The feed gears of a milling table run in a box on its end, which this part closes and carries. (x, y) are millimetres right and up from the table screw's axis, seen from outside.
- Table end, above y 24: M8 threads at y 68, x -81, -16, 49; 6 mm dowels at y 68, x -48, 16.
- A 24 mm screw turns in a seal 24 x 35 x 7.
- Shafts at (-40.65, -46.81) and (-5, -90): 6001 bearings, floating. A 12 mm rod ends at (-81, 0).
- Case rim, (-118, -142) to (45, 38): M6 threads at (-107, -131), (36, -131), (-107, 26), (38, 18); 4 mm dowels at (-111, -70), (38, -115).
- The motor's flange overlaps the right edge from y -97 to -3.
- Parts under the table pass 9 mm behind.
- Weight: 250 N, 80 mm out.
- Oil inside, chips outside. 300 a year.

One plate has to place the case, two shafts and the table screw's seal, so all their seats are bored in one piece. It is sand-cast in grey iron: the pattern gives the outline, and only faces and holes are machined.

The plate is 18 mm thick. Its bearing seats are 8.5 mm deep, which leaves an 8 mm ring 0.5 mm to float, and they are blind, so no oil escapes there. The screw passes through a 25 mm bore with the seal's pocket on the oil side.

A tab reaches up the table's end to three M8 screws. The box pulls on them with 250 N x 80 mm = 20 N m; over the 44 mm down to the table's lower edge that is 450 N, little for three.

The case's screws go in from behind, their heads sunk 2 mm deep, so nothing stands in the 9 mm gap. Of each pair of dowels one has a round hole and the other a slot, which forgives errors in spacing. Beside the motor the right edge stands back 2 mm, so the motor's flange seats on the case alone.

The part in build123d (millimetres):

```python
"""Feed plate."""

import math
from build123d import *

PUSH = 0.02  # goes onto the width of the second dowel's slot
SEAT = 0.01
FLOAT = 0.5  # room behind a shaft's floating bearing
DOWEL_SLOT = 1  # the second dowel of a pair stands in a slot that is so much longer than the pin is thick
MODULE = 2
CLEAR = {4: 4.5, 5: 5.5, 6: 6.6, 8: 9, 10: 11, 12: 13.5, 16: 17.5}  # clearance holes
COUNTERBORE = {5: 10, 6: 11, 8: 14, 10: 17}
BEARINGS = {6001: (12, 28, 8), 6007: (35, 62, 14), 6008: (40, 68, 15), 6202: (15, 35, 11), 6203: (17, 40, 12)}
FLOATING = {number: sizes[1] + SEAT for number, sizes in BEARINGS.items()}  # housings in which the outer ring slides
EDGE = 0.4  # broken edges of turned pieces
DRAFT = 1
SMALL_STOCK = 3
DOWEL = (6, 24, 14)
SEAL_WIDTH = 7
TABLE_WIDTH = 240
SCREW_D = 24
BRACKET_THICK = 18
FEED_X = (-116, 45)
FEED_Y = (-140, 36)
FEED_LENGTH = 140
FEED_TAB_X, FEED_TAB_Y = (-98, 66), (25, 78)
FLANGE_RELIEF = (52, 2)  # the plate's edge stands back from the motor's flange: half length, depth
FEED_PLATE_SCREWS = [(x, 68) for x in (-81, -16, 49)]
FEED_CASE_SCREWS = [(-107, -131), (36, -131), (-107, 26), (38, 18)]
FEED_MOTOR_Y = -50
FEED_WORM_MODULE = 1.5
WORM_D = 20
WORM_WHEEL_TEETH = 40
FEED_WHEEL_AT = (-5, FEED_MOTOR_Y - (WORM_D + FEED_WORM_MODULE * WORM_WHEEL_TEETH) / 2)
FEED_PINION = 19
FEED_SLOW = (37, 25)
FEED_DOWELS, FEED_CASE_DOWELS = [(x, 68) for x in (-48, 16)], [(-111, -70), (38, -115)]
FEED_SEALS = ((24, 35), (17, 30))
FEED_ROD = (-81, 0)
FORK_ROD = 12
ROD_SEAT = 8
ADD, CUT, KEEP = Mode.ADD, Mode.SUBTRACT, Mode.INTERSECT
SLOPE = math.tan(math.radians(DRAFT))


def polar(radius, angle):
    return radius * math.cos(math.radians(angle)), radius * math.sin(math.radians(angle))


def heading(a, b):
    return math.degrees(math.atan2(b[1] - a[1], b[0] - a[0]))


def centres(pair):
    return MODULE * sum(pair) / 2


def between(a, from_a, b, from_b):
    """The shaft that has both centre distances, to the right of the line from a to b."""
    span = math.dist(a, b)
    x, y = polar(from_a, heading(a, b) - math.degrees(math.acos((from_a ** 2 + span ** 2 - from_b ** 2) / (2 * from_a * span))))
    return a[0] + x, a[1] + y


LAY_AT = between((0, 0), centres(FEED_SLOW), FEED_WHEEL_AT, centres((FEED_PINION, FEED_SLOW[0])))


def block(x, y, z, mode=ADD):
    """A box between limits; one number is a half width."""
    spans = [(-s, s) if isinstance(s, (int, float)) else s for s in (x, y, z)]
    with Locations(tuple(sum(s) / 2 for s in spans)):
        Box(*(abs(b - a) for a, b in spans), mode=mode)


def disc(diameter, start, end, places=((0, 0),), mode=ADD):
    with Locations(*places), Locations((0, 0, (start + end) / 2)):
        Cylinder(diameter / 2, abs(end - start), mode=mode)


def bore(diameter, start, end, places=((0, 0),)):
    disc(diameter, start, end, places, CUT)


def counterbore(size, start, seat, end, places):
    bore(CLEAR[size], start, seat, places)
    bore(COUNTERBORE[size], seat, end, places)


def rectangle(x, y, grow=0):
    """Corners between limits; one number is a half width."""
    (left, right), (low, high) = ((-s, s) if isinstance(s, (int, float)) else sorted(s) for s in (x, y))
    return [(left - grow, low - grow), (right + grow, low - grow), (right + grow, high + grow), (left - grow, high + grow)]


def both_sides(half):
    return [*half, *((-u, *rest) for u, *rest in reversed(half))]


def sketch(outline, radius=0):
    """A face from its corners; a third number on a corner is its own radius."""
    with BuildSketch() as section:
        Polygon(*(p[:2] for p in outline), align=None)
        for u, v, r in ((*p, radius)[:3] for p in outline):
            if r:
                fillet(section.vertices().sort_by_distance((u, v, 0))[0], r)
    return section.sketch


def drafted(plane, outline, start, end, mode=ADD, radius=0, edge=0, draft=DRAFT):
    """Extrudes an outline that narrows by the draft; edge rounds the narrow end."""
    face, ahead = (plane.offset(start) * sketch(outline, radius)).face(), plane.z_dir * (end - start)
    solid = Solid.extrude_taper(face if face.normal_at().dot(ahead) > 0 else face.mirror(plane.offset(start)), ahead, draft)
    add(solid.fillet(edge, solid.faces().sort_by(Axis((0, 0, 0), ahead))[-1].edges()) if edge else solid, mode=mode)


def casting(outside, *cores):
    add(outside)
    for core in cores:
        add(core, mode=CUT)


def turned(profile, mode=ADD):
    """Revolves (radius, z) corners about z; a third number rounds the corner."""
    add(revolve(Plane.XZ * sketch(profile), Axis.Z, mode=Mode.PRIVATE), mode=mode)


def stepped(start, *steps, mode=ADD, ends=(EDGE, EDGE)):
    """A shaft with chamfered ends, or a bore, from (diameter, where it ends) steps."""
    profile, z = [], start
    for diameter, end in steps:
        profile += [(diameter / 2, z), (diameter / 2, end)]
        z = end
    if mode == ADD:
        (first, _), (last, _), (near, far) = profile[0], profile[-1], ends
        profile = [(first - near, start), (first, start + near), *profile[1:-1], (last, z - far), (last - far, z)]
    turned([(0, start), *profile, (0, z)], mode)


def dowel_holes(diameter, start, end, places):
    """A round hole that places the piece, and a slot that points at it and keeps the piece from turning."""
    bore(diameter, start, end, places[:1])
    with BuildSketch() as slot:
        SlotCenterToCenter(DOWEL_SLOT, diameter + PUSH, heading(*places))
    add(Pos(*places[1], start) * extrude(slot.sketch, end - start, mode=Mode.PRIVATE), mode=CUT)


def feed_plate_outside():
    """Parted at the face toward the table; its outline follows the rim of the case."""
    (front, low), _, (_, high), _ = rectangle(FEED_X, FEED_Y, SLOPE * FEED_LENGTH)
    half, depth = FLANGE_RELIEF
    relief = [(FEED_X[1] - x, FEED_MOTOR_Y - y) for y, x in both_sides([(half + 4 * depth, 0), (half, depth)])]
    with BuildPart() as body:
        drafted(Plane.XY, [(front, low), (FEED_X[1], low), *relief, (FEED_X[1], FEED_TAB_Y[0]), (FEED_TAB_X[1], FEED_TAB_Y[0]), (FEED_TAB_X[1], FEED_TAB_Y[1]),
                           (FEED_TAB_X[0], FEED_TAB_Y[1]), (FEED_TAB_X[0], high), (front, high)], -SMALL_STOCK, BRACKET_THICK + SMALL_STOCK, radius=4)
    return body.part


with BuildPart() as plate:
    casting(feed_plate_outside())
    block(TABLE_WIDTH, TABLE_WIDTH, (0, BRACKET_THICK), KEEP)
    stepped(0, (SCREW_D + 1, BRACKET_THICK - SEAL_WIDTH), (FEED_SEALS[0][1], BRACKET_THICK), mode=CUT)
    with Locations(LAY_AT, FEED_WHEEL_AT):
        stepped(BRACKET_THICK - 9 - FLOAT, (23, BRACKET_THICK - 8 - FLOAT), (FLOATING[6001], BRACKET_THICK), mode=CUT)
    counterbore(8, 0, BRACKET_THICK - 8, BRACKET_THICK, FEED_PLATE_SCREWS)
    counterbore(6, BRACKET_THICK, 8, 0, FEED_CASE_SCREWS)
    bore(FORK_ROD, BRACKET_THICK - ROD_SEAT - 0.5, BRACKET_THICK, [FEED_ROD])
    dowel_holes(DOWEL[0], 0, DOWEL[1] - DOWEL[2] + 1, FEED_DOWELS)
    dowel_holes(4, BRACKET_THICK - 7, BRACKET_THICK, FEED_CASE_DOWELS)

result = plate.part
```
